This is the left landing skid of a 138 g toy quadcopter. Datum: floor level under the aircraft's centre, x to the left, y aft, z up.

The belly is flat at z 59. It offers two screw bosses for 1.7 mm screws, at x 25.5 and y 0 and 15, and a pocket of 1.7 x 6.3 mm, long side fore and aft, at x 31, y 10. A camera hangs between the skids out to x 17. The power switch at x 18, y 41 must stay within a finger's reach from below.

The skid should touch the ground from at least 60 mm ahead of the centre to 55 mm behind it, and stand at least 25 mm outboard. It lands on grass and hard floors. After a 1 m fall it may have to take most of 1.35 J. Owners will replace it themselves, and must not be able to fit it on the wrong side. 100,000 a year.

A long foot on a short top is what the belly and the ground ask for. The skid runs from y -68.5 to 63 at the floor, over its rounded toes, and narrows to y -12.5 to 18 at the belly. It leans 7.8°, so its inner face stands at x 30 on the ground and 22 at the belly, clear of the camera.

Injection-moulded polypropylene lets it flex in a hard landing; whether it takes the 1.35 J is to be tested. It is a shell with 0.7 mm walls, open toward the middle of the aircraft. A slanting web divides it, and the outer wall behind the web has a large window, which saves mass. The floor rail also has a long slot.

The top plate is 1.8 mm thick under the two screw heads. A tenon of 1.4 x 6 mm enters the pocket and helps the screws against sideways knocks: they have 0.1 mm of play to each side, and it has slightly more. It sits at y 10, off the middle of the screws, so a skid turned round for the other side won't seat.

The part in CadQuery (millimetres):

```python
"""Left skid."""

import math
import cadquery as cq

DRAFT = 1.0
BELLY = 59
BIG_HOLE = 1.9
SKID_X, SKID_LEAN, SKID_WALL, SKID_PLATE = 30, 7.8, 0.7, 1.8
SKID_FRONT = (-70, -12.5)                               # at the floor and at the belly
SKID_REAR = (64, 18)
SKID_LEVELS = [(0, 0, 0), (8, 0.15, 0), (12, 0.5, 0.7), (14.5, 1.1, 2.2), (15.5, 2.4, 3.8)]         # outward from its inner face, inset of the legs, of the rail
SKID_BRACE, SKID_FLANGE = (-21, -4), 4.8
SKID_GUSSET, SKID_CORNER = 8, 6                         # depth of the web over the window, and the radius of its upper corners
SKID_SLOT = (21, 58, 6, 36.5)                           # middle, length, width, x
SKID_RIBS = [(8.3, -57, -38), (15.5, -50, -35)]         # height, front, rear
SKID_SCREWS, SKID_TENON_AT, SKID_TENON = [(25.5, 0), (25.5, 15)], (31, 10), (1.4, 6)       # the tenon is off centre, so a skid fits one side only
SKID_TOE = 1.1


def tan(degrees):
    return math.tan(math.radians(degrees))


def flattened(flank):
    """The flank as a true plane, if its corners lie in one."""
    a, b, c, *others = [corner.Center() for corner in flank.Vertices()]
    normal = (b - a).cross(c - a).normalized()
    if all(abs((p - a).dot(normal)) < 1e-6 for p in others):
        return cq.Face.makeFromWires(flank.outerWire())
    return flank


def lofted(*outlines):
    """A body with straight flanks through outlines of corners in space."""
    loft = cq.Solid.makeLoft([cq.Wire.makePolygon(o, close=True) for o in outlines], True)
    shell = cq.Shell.makeShell([flattened(flank) for flank in loft.Faces()])
    return cq.Workplane(obj=cq.Solid.makeSolid(shell).fix())


def pad(x0, x1, y0, y1, tip, root, draft=DRAFT):
    """An upright rib or pocket with these sides at the height tip, widening toward root."""
    return lofted(*([(x0 - e, y0 - e, z), (x1 + e, y0 - e, z), (x1 + e, y1 + e, z), (x0 - e, y1 + e, z)] for z, e in ((tip, 0), (root, abs(root - tip) * tan(draft)))))


def skid_point(out, y, z):
    """A point that lies so far outside the skid's leaning inner face."""
    return SKID_X - z * tan(SKID_LEAN) + out, y, z


def skid_edge(line, z, inset):
    """Where a leg (its y at the floor and at the belly), moved aft by inset, passes this height."""
    slope = (line[1] - line[0]) / BELLY
    return line[0] + slope * z + inset * math.hypot(1, slope)


def skid_outline(out, leg, rail, top, front=SKID_FRONT, rear=SKID_REAR, front_inset=None, rear_inset=None):
    low, high = rail, BELLY - top
    ahead, behind = leg if front_inset is None else front_inset, leg if rear_inset is None else rear_inset
    corners = [(skid_edge(front, low, ahead), low), (skid_edge(rear, low, -behind), low), (skid_edge(rear, high, -behind), high), (skid_edge(front, high, ahead), high)]
    return [skid_point(out, y, z) for y, z in corners]


def blunted(body, r):
    """Rounds the edges in which the legs meet the sole."""
    return (
        body.edges()
        .filter(lambda edge: edge.BoundingBox().ymax < SKID_FRONT[0] + 10 or edge.BoundingBox().ymin > SKID_REAR[0] - 10)
        .fillet(r)
    )


def skid_room(wall, **bounds):
    """The hollow of the skid, open toward the middle of the aircraft."""
    rows = [(-1, wall, wall)] + [(out - wall * share, leg + wall * (1 - share / 2), rail + wall * (1 - share / 2) + 0.1) for (out, leg, rail), share in zip(SKID_LEVELS[1:], (0, 0.2, 0.6, 1))]
    room = lofted(*(skid_outline(out, leg, rail, wall * SKID_PLATE / SKID_WALL + (out + 1) * tan(0.6), **{key: value + (out + 1) * tan(0.6) if "inset" in key else value for key, value in bounds.items()}) for out, leg, rail in rows))
    return blunted(room, SKID_TOE - wall * 0.8)


def skid_rib(z, front, rear, inset=0.0):
    rake = (SKID_FRONT[1] - SKID_FRONT[0]) / BELLY / 2

    def outline(out, half, cut):
        return [skid_point(out - inset, y, z + h * (half - inset * 0.8)) for y, h in ((front + cut + inset - half * rake, -1), (rear - cut - inset, -1), (rear - cut - inset, 1), (front + cut + inset + half * rake, 1))]
    return lofted(*(outline(SKID_LEVELS[-1][0] + out, half, cut) for out, half, cut in ((-0.5, 3.3, 0), (1.7, 2.3, 1), (2.8, 1.2, 3))))


def skid_slot():
    middle, length, width, x = SKID_SLOT
    return cq.Workplane("XY", origin=(x, middle, -1)).slot2D(length, width, 90).extrude(2.8)


skid = blunted(lofted(*(skid_outline(out, leg, rail, 0) for out, leg, rail in SKID_LEVELS)), SKID_TOE)
for rib in SKID_RIBS:
    skid = skid.union(skid_rib(*rib))

skid = skid.cut(skid_room(SKID_WALL, rear=SKID_BRACE, rear_inset=SKID_WALL / 2))
skid = skid.cut(skid_room(SKID_WALL, front=SKID_BRACE, front_inset=SKID_WALL / 2))
for rib in SKID_RIBS:
    skid = skid.cut(skid_rib(*rib, SKID_WALL))

window = lofted(*(skid_outline(out, SKID_FLANGE, SKID_FLANGE, SKID_GUSSET, front=SKID_BRACE, front_inset=1.6) for out in (12, 20)))
upper_corners = window.edges().filter(lambda edge: edge.Length() < 9 and edge.Center().z > BELLY / 2)
skid = skid.cut(upper_corners.fillet(SKID_CORNER))
skid = skid.cut(skid_slot())

tenon = pad(*(s * side / 2 for side in SKID_TENON for s in (-1, 1)), BELLY + 1.6, BELLY - 0.3)
skid = skid.union(tenon.translate((*SKID_TENON_AT, 0)))

screws = (
    cq.Workplane("XY", origin=(0, 0, BELLY - 2 * SKID_PLATE))
    .pushPoints(SKID_SCREWS)
    .circle(BIG_HOLE / 2)
    .extrude(2 * SKID_PLATE + 1)
)
skid = skid.cut(screws)

result = skid
```
